- Needed: a cover for the open end of a bearing bore in the drive of an enclosed linear axis. It keeps paper dust out and fingers away from the turning shaft.
- Datum: the shaft's axis and the housing's flat outer face, 79 mm long and 55 mm high.
- The bore is 26 mm across, 27.2 mm at its chamfered mouth.
- Inside it, the shaft ends 3 mm below the face and the bearing's ring 6 mm below. The ring must stay free to move along the bore.
- The housing has four M3 threads, 21 mm either side of the axis lengthwise and 13 mm above and below it.
- No working load, no washing. It opens only with a tool.
- 500 a year.

Nothing stands out of the bore: the shaft stops 3 mm short of the face. A flat plate therefore covers it without a dome or spacer, and it cannot touch the floating bearing, which lies 6 mm down.

I laser-cut it from 2 mm 5052 sheet, then tumble and anodise it. A flat blank needs no tool and no bending.

The outline is 52 x 36 mm with 4 mm corners. That puts every screw hole 5 mm from the two nearest edges, and the plate overlaps the bore's mouth by 4.4 mm even where it is narrowest. The plate lies flat on the housing all round, so dust has no direct way in.

The holes are 3.4 mm for M3 screws. Nothing has to be centred, so that play does no harm.

CAD program (OpenSCAD, mm):

```openscad
// Bearing cover. X runs outward along the shaft's axis, Y lengthwise and Z up; the housing's outer face is at X = 36.

$fn = 96;

HOUSING_X = 36;
BEARING_COVER = [52, 36, 4];  // width, height, corner radius
SHEET_T = 2;
BEARING_BOLTS = [for (y = [-21, 21], z = [-13, 13]) [y, z]];
BEARING_BOLT_D = 3.4;
eps = 0.01;

module rounded_rectangle(width, height, r) {
    offset(r = r)
        square([width - 2 * r, height - 2 * r], center = true);
}

module cover() {
    translate([HOUSING_X, 0, 0])
        rotate([90, 0, 90])
            difference() {
                linear_extrude(height = SHEET_T)
                    rounded_rectangle(BEARING_COVER[0], BEARING_COVER[1], BEARING_COVER[2]);
                for (p = BEARING_BOLTS)
                    translate([p[0], p[1], -eps])
                        cylinder(h = SHEET_T + 2 * eps, d = BEARING_BOLT_D);
            }
}

cover();
```
